If a robot's elbow folds too far, a lug on its lower arm meets two of these on the drive's crank. Datum: the middle of the pad's seat, x along it, z out of it.

- Seat: a flat land, about 57 x 34 for one and 52 x 34 for the other, with two M5 threads 11 deep at x ±15.
- The lug's cast face stands about 20 above the seat at the stop angle, and slopes by about 1° across the two pads.
- Soften a slow touch without metal meeting metal.
- In a fault at full drive torque, 11,000 N m at 268 mm falls on two pads, about 20 kN each. They may be spoiled by that, and must then be quick to change.
- Grease and dust lie about.
- 800 a year.

Grease rules out natural rubber, so the pad is NBR. It is pressed in a simple mould from a weighed charge, which gives a solid block with its screw holes already in it.

The block is 54 x 30 and 20 high. That fills the larger land to within 2 on each side and overhangs the smaller by about 1 at each end, and the lug touches it close to the stop angle; the rubber gives way to the lug's slope. The screws sit deep: their heads rest on 5 mm of rubber and end 10 below the face. A slow touch can thus squeeze the pad by up to half its height before anything hard is reached.

A full-power fault would go beyond that. Over some 1,450 mm² of rubber, 20 kN is 14 MPa, and the lug may reach the screw heads. The pad is then replaced by undoing two screws. Rounded edges, 1.5 at the face, keep the rubber from tearing there.

The part in CadQuery (millimetres):

```python
"""Stop pad."""

import cadquery as cq

DRAFT = 1.5
CLEAR = {3: 3.4, 4: 4.5, 5: 5.5, 6: 6.6, 8: 9, 10: 11, 12: 13.5, 16: 17.5, 20: 22}

PAD_T = 20
PAD_SEAT, PAD_BOLTS = 5, [(-15, 0), (15, 0)]

outline = cq.Sketch().rect(54, 30).vertices().fillet(4)

pad = (
    cq.Workplane("XY")
    .placeSketch(outline)
    .extrude(PAD_T, taper=DRAFT)
    .faces(">Z")
    .edges()
    .fillet(1.5)
)

pad = (
    pad.copyWorkplane(cq.Workplane("XY", origin=(0, 0, PAD_T)))
    .pushPoints(PAD_BOLTS)
    .circle(10 / 2)
    .cutBlind(PAD_SEAT - PAD_T, taper=DRAFT)
)

pad = (
    pad.copyWorkplane(cq.Workplane("XY", origin=(0, 0, PAD_SEAT)))
    .pushPoints(PAD_BOLTS)
    .circle((CLEAR[5] + 0.3) / 2)
    .cutBlind(-PAD_SEAT, taper=DRAFT)
)

result = pad
```
